- Carries one wheel of a 34 kg garden machine on a fixed 15.875 mm axle; 100,000 a year.
- Datum: the plane where the wheel's two steel rim discs meet. Each disc is 2.28 mm thick, and its centre hole can be pierced to suit.
- Four M6 bolts on a 50.8 mm circle join the discs. The inboard disc is to be fixed permanently to this part.
- The tyre's centre runs 12 mm inboard of the datum, with a radius of 105 mm.
- The frame's face is 67.65 mm inboard and the axle's retaining clip 7 mm outboard.
- Two bought flanged bronze bushes run on the axle: 22.3 mm outside, 12.7 mm long overall, flange 28.6 x 3.2 mm.
- Load: 170 N standing, 500 N over a kerb, 100 N sideways at the tread. Wet and muddy.

A side push at the tread tries to cant the wheel, so the bushes go as far apart as the axle allows. A 67 mm hub, from 64 mm inboard to 3 mm outboard, measures 73.4 mm over the flanges. The space is 74.65 mm, which leaves 1.25 mm of end play. The bush centres stand about 61 mm apart, so 100 N at 105 mm radius becomes only some 173 N on each.

One-inch steel tube with a 1.7 mm wall suits the bushes: its 22.0 mm bore needs only a light cut to reach the seat. It also clears the rim bolts easily. S235 welds readily to the inboard disc.

The tube is sawn and welded, then reamed to 22.225 mm right through in one pass. Both seats are therefore in line, and welding cannot distort them afterwards. The bushes press in with about 0.07 mm of interference, and 1.6 mm of wall remains. Powder coat protects the outside.

CAD program (OpenSCAD, mm):

```openscad
// Hub.

$fn = 96;

hub_d = 25.4;
hub_from = -64;
hub_to = 3;
bush_seat = 22.225;

eps = 0.01;

translate([0, 0, hub_from])
    difference() {
        cylinder(d = hub_d, h = hub_to - hub_from);
        // bush seats
        translate([0, 0, -eps])
            cylinder(d = bush_seat, h = hub_to - hub_from + 2 * eps);
    }
```
